Along the front of a scrubbing deck runs an upright curved wall, inner radius 431, spanning 58° to each side of straight ahead. Inside its top edge we need a ledge that carries the plastic bumper and four guide rollers.

All positions are from the centre of that radius, y to the rear. The bumper comes in five pieces, whose flat tops, inner radius 398, lie on the ledge level with the wall's top. M5 screws hold them from above, on radius 418, at 6.5°, 14.5°, 23°, 35° and 50° to each side. The rollers turn on shoulder screws with M6 threads at (±290, -303) and (±348, -230). Their mid-height is 17.6 above the ledge.

When the machine rubs along a wall, a roller takes up to 410 N sideways. The front motor's flange comes out to radius 354. Always wet. One per deck, 400 decks a year.

A flat ring segment does all of this, and it can be cut in one piece: 6 mm stainless 304, laser-cut, tapped and welded inside the wall.

Its outer radius is the wall's 431 mm. The inner radius is 388 mm, 10 mm inside the bumper's edge, so each bumper piece rests on steel from its inner edge out to the wall. That still leaves 34 mm to the motor flange. It runs 59.5° to each side.

A roller's 410 N at 17.6 mm height twists its screw seat with 7.2 N m. Counting 60 mm of ledge, the section modulus at 6 mm is 360 mm³: 20 MPa. So thread depth settles the thickness. Six millimetres holds an M5 or M6 screw, and a nut below can back up the roller screws.

Ten M5 and four M6 holes are tapped, so the bumper's own screws come out from above without a second hand underneath.

CAD program (CadQuery, mm):

```python
"""Bumper rail."""

import math
import cadquery as cq

SIDES = (1, -1)


def sin(degrees):
    return math.sin(math.radians(degrees))


def cos(degrees):
    return math.cos(math.radians(degrees))


def pairs(*spots):
    return [(s * x, *rest) for x, *rest in spots for s in SIDES]


BAND_R = 431
BAND_ANGLE = 58
RAIL_R = 388
RAIL_T = 6
BUMPER_SCREWS = [(418 * sin(s * a), -418 * cos(s * a)) for a in (6.5, 14.5, 23, 35, 50) for s in SIDES]
BUMPER_ROLLERS = pairs((290, -303), (348, -230))


def sector(inner, outer, half_angle):
    """A piece of a ring, even about -y."""
    x, y = sin(half_angle), -cos(half_angle)
    return (
        cq.Workplane("XY")
        .moveTo(-outer * x, outer * y)
        .threePointArc((0, -outer), (outer * x, outer * y))
        .lineTo(inner * x, inner * y)
        .threePointArc((0, -inner), (-inner * x, inner * y))
        .close()
    )


result = (
    sector(RAIL_R, BAND_R, BAND_ANGLE + 1.5)
    .pushPoints(BUMPER_SCREWS)
    .circle(5 / 2)
    .pushPoints(BUMPER_ROLLERS)
    .circle(6 / 2)
    .extrude(RAIL_T)
)
```
